A pipetting robot's gantry is pulled by a belt on each side, both driven by one cross shaft. I need the bracket for the shaft's ends: the left one holds the motor, the right one a bearing, and one part number should do both.

Measure from the shaft axis and the mounting face. Inboard of that face sits either a stepper (22 mm pilot, 2 mm high, four M3 threads on a 31 mm square), coupled rigidly to the shaft, or a self-aligning flange bearing with two 5 mm holes 37 mm apart, level with the axis. Outboard, the pulley's hub starts at 7 mm and the belt runs at 18.5 mm.

The supporting ledge is 27.24 mm below the axis. Its two M4 threads lie 19 mm outboard, 16 mm either side of the axis; a web rises at 32 mm. The rear wall is 29 mm behind the axis; from 2 mm outboard the frame's sheet lies in front of it, 27 mm behind the axis.

Pretension aside, the belt pulls forward with 0.65 N m / 6.37 mm = 102 N. Quantity: 300 a year.

One bracket has to fit a motor or a bearing, on either side of the machine. I saw it from 50 x 30 x 5 mm aluminium angle, 46 mm long, so the shape comes with the stock, and one light cut and the holes remain to be made. Such stock can be about 1° out of square, and over the 566 mm between the two mounting faces that would aim the rigidly coupled shaft 10 mm past its bearing. The mounting face is therefore milled square to the foot's underside, within 0.05 mm over its height, before the holes are made; this takes up to 0.9 mm off the leg. It is anodised.

The hole pattern is symmetrical about the shaft, so the same piece serves left and right. It carries both sets of holes: four of 3.4 mm for the motor and two M4 threads for the bearing.

The motor is coupled rigidly, so an off-centre motor would bend the shaft. Its 22 mm pilot therefore sits in a hole reamed to 22.02 mm. On the other side the same hole passes the shaft.

The 5 mm leg leaves 2 mm to the pulley's hub, and the 30 mm foot leaves 2 mm to the web. The belt's 102 N acts 27 mm above the ledge, which makes 2.8 N m. It pulls along the leg's 46 mm width, its stiff direction, and the foot's screws stand 32 mm apart to hold it.

CAD program (CadQuery, mm):

```python
"""Shaft bracket. An angle that takes the NEMA 17 motor on one side of the machine and the KFL08 flange bearing on the other."""

import cadquery as cq

CLEAR = {2.5: 2.9, 3: 3.4, 4: 4.5, 5: 5.5, 8: 9}


def grid(xs, ys):
    return [(x, y) for x in xs for y in ys]


def pair(half, middle=0):
    return middle - half, middle + half


MINI_TOP = 16
SKIM = 0.5
BELT_T = 0.63
PULLEY_R = 6.11
BELT_R = PULLEY_R + BELT_T
NEMA17_HOLES = 15.5
PILOT = 22
Y_BEAM_Z = 476
LEDGE_TOP = 100
GANTRY_TOP = Y_BEAM_Z + LEDGE_TOP + MINI_TOP
SHOE_Z = GANTRY_TOP - SKIM
SHOE_T = 5
SHAFT_Z = SHOE_Z + SHOE_T + BELT_R
BRACKET = (46, 50, 30)
BRACKET_T = 5
BRACKET_HOLES = grid(pair(16), [19])
PILOT_SEAT = PILOT + 0.02
BEARING_HOLES = grid(pair(18.5), [0])


def square(half, x=0, y=0):
    return grid(pair(half, x), pair(half, y))


long, high, foot = BRACKET
base = Y_BEAM_Z + LEDGE_TOP - SHAFT_Z

plate = (
    cq.Workplane("XY", origin=(0, base, 0))
    .box(long, high, BRACKET_T, centered=(True, False, False))
    .copyWorkplane(cq.Workplane("XY"))
    .circle(PILOT_SEAT / 2)
    .cutBlind(BRACKET_T)
    .pushPoints(BEARING_HOLES)
    .circle(4 / 2)
    .cutBlind(BRACKET_T)
    .pushPoints(square(NEMA17_HOLES))
    .circle(CLEAR[3] / 2)
    .cutBlind(BRACKET_T)
)

ledge = (
    cq.Workplane("XY", origin=(0, base, 0))
    .box(long, BRACKET_T, foot, centered=(True, False, False))
    .copyWorkplane(cq.Workplane("XZ", origin=(0, base, 0)))
    .pushPoints(BRACKET_HOLES)
    .circle(CLEAR[4] / 2)
    .cutBlind(-BRACKET_T)
)

result = plate.union(ledge)
```
